Design the folding blade for those rotors of a multirotor drone that turn clockwise seen from above; 3,000 are needed a year. Two blades share a hub, and each turns on a fixed steel bush, 6 mm in diameter, whose axis is parallel to the shaft and 17 mm from it. Shims 14 mm across leave 4.5 mm of height for the blade's root. The motor's bell, 52 mm across, spins 7.75 mm below the root's mid-plane. Neighbouring shafts are 500 mm apart, and the discs must stay at least 30 mm clear of each other. Each blade lifts 8.6 N in the hover at 4,100 rpm and up to 19 N at peak; speed can reach 6,500 rpm. It flies in sun and light rain.

The spacing allows a tip radius of 235 mm; I take 228.5 mm, an 18-inch propeller. Glass-filled nylon, PA6-GF30, is injection moulded and gated at the heel, so that its fibres run along the pull.

Seen from above the blade is widest, 41 mm, at 64 mm radius, where it pitches by 21°. It narrows to 14 mm and 8° at the tip. Nearly all the twist lies outside the bell: at full pitch the trailing edge hangs 27 × tan 21° = 10 mm low and would strike it. The nose is round, and the trailing edge is 0.8 mm so that it fills.

The root is a 17 mm disc, 4.5 mm thick, with a 6.2 mm bore. At 6,500 rpm about 18 g pulls with 0.018 × 0.10 × 681² = 830 N. The neck beside the disc, an aerofoil of 13 × 4.2 mm and about 38 mm², carries that at about 22 MPa. Peak lift would add some 140 MPa of bending if the spin did not straighten the blade, so the neck needs a spin test.

The part in build123d (millimetres):

```python
"""Blade CW, drawn along x from its pivot: the origin is on the bush's axis at the root's mid-plane, and the shaft is at x = -17."""

import math
from build123d import *

BLADE_PIVOT = 17
BLADE_ROOT_T = 4.5
BLADE_BUSH_D = 6
BLADE_ROWS = [(22, 6, -6, 0, 4.2), (30, 7, -7, 3, 4.2), (64, 14, -27, 21, 4), (120, 12, -20, 14, 3.2), (175, 9.5, -13.5, 10, 2.4), (228.5, 7, -7, 8, 1.6)]
AEROFOIL, BLADE_EDGE = [(0, 0), (0.06, 0.64), (0.3, 1), (0.64, 0.72), (1, 0)], 0.8  # the thinnest trailing edge that fills
Z = (0, 0, 1)
NZ = (0, 0, -1)
CUT = Mode.SUBTRACT


def tan(degrees):
    return math.tan(math.radians(degrees))


def boss(points, way, d, length, taper=0, mode=Mode.ADD):
    """Round bosses that start at the points."""
    standing = (Align.CENTER, Align.CENTER, Align.MIN)
    with Locations(*[Plane(origin=p, z_dir=way) for p in points]):
        if taper:
            Cone(d / 2, d / 2 - length * tan(taper), length, align=standing, mode=mode)
        else:
            Cylinder(d / 2, length, align=standing, mode=mode)


def holes(points, way, d, depth, taper=0):
    boss(points, way, d, depth, taper, CUT)


def blade_line(row, hand, side):
    """Points across the blade at one station: its back (side 1), its face (-1) or its mean line (0)."""
    radius, lead, trail, pitch, thick = row
    points = []
    for share, fullness in AEROFOIL:
        y = lead + (trail - lead) * share
        camber = (lead - trail) * share * (1 - share) * min(pitch, 8) / 70
        points.append((radius - BLADE_PIVOT, hand * y, y * tan(pitch) + camber + side * max(thick * fullness, BLADE_EDGE * share) / 2))
    return points


def blade_section(row, hand):
    """One curve from the trailing edge over the back, round the nose and along the face."""
    back, face = blade_line(row, hand, 1), blade_line(row, hand, -1)
    steps = [math.sqrt(share) for share, _ in AEROFOIL]
    with BuildLine(mode=Mode.PRIVATE) as section:
        add(Edge.make_spline(back[::-1] + face[1:], parameters=[1 - t for t in steps[::-1]] + [1 + t for t in steps[1:]]))
        Line(face[-1], back[-1])
    return Face(section.wire())


hand = -1

with BuildPart() as blade:
    loft([blade_section(row, hand) for row in BLADE_ROWS[:3]], ruled=True)
    loft([blade_section(row, hand) for row in BLADE_ROWS[2:]])
    for way in (Z, NZ):
        boss([(0, 0, 0)], way, 17, BLADE_ROOT_T / 2, 2)
    holes([(0, 0, -BLADE_ROOT_T)], Z, BLADE_BUSH_D + 0.2, 2 * BLADE_ROOT_T)

result = blade.part
```
